A 68 mm gear motor of 2.5 N m drives a 50-tooth wheel, module 1.5, through a 20-tooth gear, and one part must carry both; 3,000 are made a year. From the wheel's axis (x across, y up), the motor's axis is at (0, -52.5), with an 18 mm boss and M4 threads at ±24, ±12 round it; the wheel's bush is 26 outside; four M4 standoffs are at (±34, -76) and (±34, 39). It also guides two bolts of 3 x 14 section at (±59.5, -27), which slide through it at right angles, and carries a capacitor on an M4 screw at (-24.5, 34), an M4 earth screw at (34, -28) and a cable running upward at x 47, which must be kept from the gears, whose teeth meet 7 mm in front of the part.

The gears mesh well only if their centres stay 52.5 apart, so motor and bush sit in the same sheet. The boss locates in a hole of 18.1, and the bush is pressed into a reamed seat of 26. The tooth force is 2.5 N m / 15 mm = 167 N. It runs parallel to the sheet, 8 mm in front of its middle, and so also bends it with 167 N x 8 mm = 1.3 N m. Even if only the 46 mm of sheet that the motor covers above and below its boss took that, the stress would be 1,340 / (46 x 2² / 6) = 44 N/mm², which 2 mm of mild steel carries easily.

A flat plate with holes is a laser job at this volume and needs no die. Zinc protects it.

- The body is 91 x 129, with 7 mm of margin round the standoffs.
- Two ears reach out to the sliding bolts and guide them in slots of 3.6 x 15.
- The right edge runs on to x 50. The cable lies behind it, shielded from the gears, and ties go through slots beside it.
- Capacitor and earth screws get clinch nuts, so both can be fitted from behind on the bench.

The model, in OpenSCAD:

```openscad
/* Motor plate, seen from the front. The origin lies 3 mm below the wheel's axis, on the plate's back. */

$fn = 96;

SHEET = 2;
RUN = 0.1;  // play of the motor's boss in its hole
SIDES = [-1, 1];
CLEARANCE = 4.5;  // M4
SHAFT_Y = 3;
GEAR_MODULE = 1.5;
WHEEL_TEETH = 50;
MOTOR_TEETH = 20;
HUB_D = 20;
MOTOR_Y = SHAFT_Y - GEAR_MODULE * (WHEEL_TEETH + MOTOR_TEETH) / 2;
MOTOR_BOSS = 18;
MOTOR_SCREWS = [for (sx = SIDES, sy = SIDES) [24 * sx, 12 * sy]];
PLATE_MARGIN = 7;
PLATE_POSTS = [for (s = SIDES, y = [-73, 42]) [34 * s, y]];
// on the motor plate's back, so that the drive is wired on the bench
CAPACITOR_AT = [0, 37];
BOND_AT = [34, -25];
CAPACITOR_EAR = 24.5;
BUSH_WALL = 3;
LOCK_X = 59.5;
LOCK_Y = -24;
LOCK_W = 14;
LOCK_T = 3;
LOCK_PLAY = 0.3;
LOCK_LEAD_IN = 1;
// in sheet a tie goes through a slot and round the edge, so far away
TIE_SLOT = [2, 5];
TIE_BAR = 6;
MOTOR_LANE = 47;
PLATE_TIES = [-62, -24, 32];

CAPACITOR_SCREW = [CAPACITOR_AT[0] - CAPACITOR_EAR, CAPACITOR_AT[1]];
PLATE_NUTS = [CAPACITOR_SCREW, BOND_AT];
LOCKS = [for (s = SIDES) [s * LOCK_X, LOCK_Y]];
CLINCH = 5.4;  // shank, M4

post = PLATE_POSTS[0][0];
low = PLATE_POSTS[0][1];
high = PLATE_POSTS[3][1];
left = post - PLATE_MARGIN;
right = MOTOR_LANE + TIE_BAR / 2;
slot = (TIE_BAR + TIE_SLOT[0]) / 2;

module pads(places, width, height, radius = 0) {
    for (p = places)
        translate(p)
            offset(r = radius)
                square([width - 2 * radius, height - 2 * radius], center = true);
}

module discs(places, diameter) {
    for (p = places)
        translate(p)
            circle(d = diameter);
}

module plate() {
    linear_extrude(SHEET)
        difference() {
            union() {
                pads([[(left + right) / 2, (low + high) / 2]], right - left, high - low + 2 * PLATE_MARGIN, 5);
                // its ears guide the sliding bolts
                pads([[0, LOCK_Y]], 2 * (LOCK_X + PLATE_MARGIN), LOCK_W + 2 * PLATE_MARGIN, 5);
            }
            pads(LOCKS, LOCK_T + 2 * LOCK_PLAY, LOCK_W + LOCK_LEAD_IN);
            pads([for (y = PLATE_TIES) [MOTOR_LANE - slot, y]], TIE_SLOT[0], TIE_SLOT[1]);
            pads([[MOTOR_LANE + slot, PLATE_TIES[1]]], TIE_SLOT[0], TIE_SLOT[1]);
            discs([[0, SHAFT_Y]], HUB_D + 2 * BUSH_WALL);
            discs([[0, MOTOR_Y]], MOTOR_BOSS + RUN);
            discs(PLATE_POSTS, CLEARANCE);
            discs([for (p = MOTOR_SCREWS) [p[0], MOTOR_Y + p[1]]], CLEARANCE);
            discs(PLATE_NUTS, CLINCH);
        }
}

plate();
```
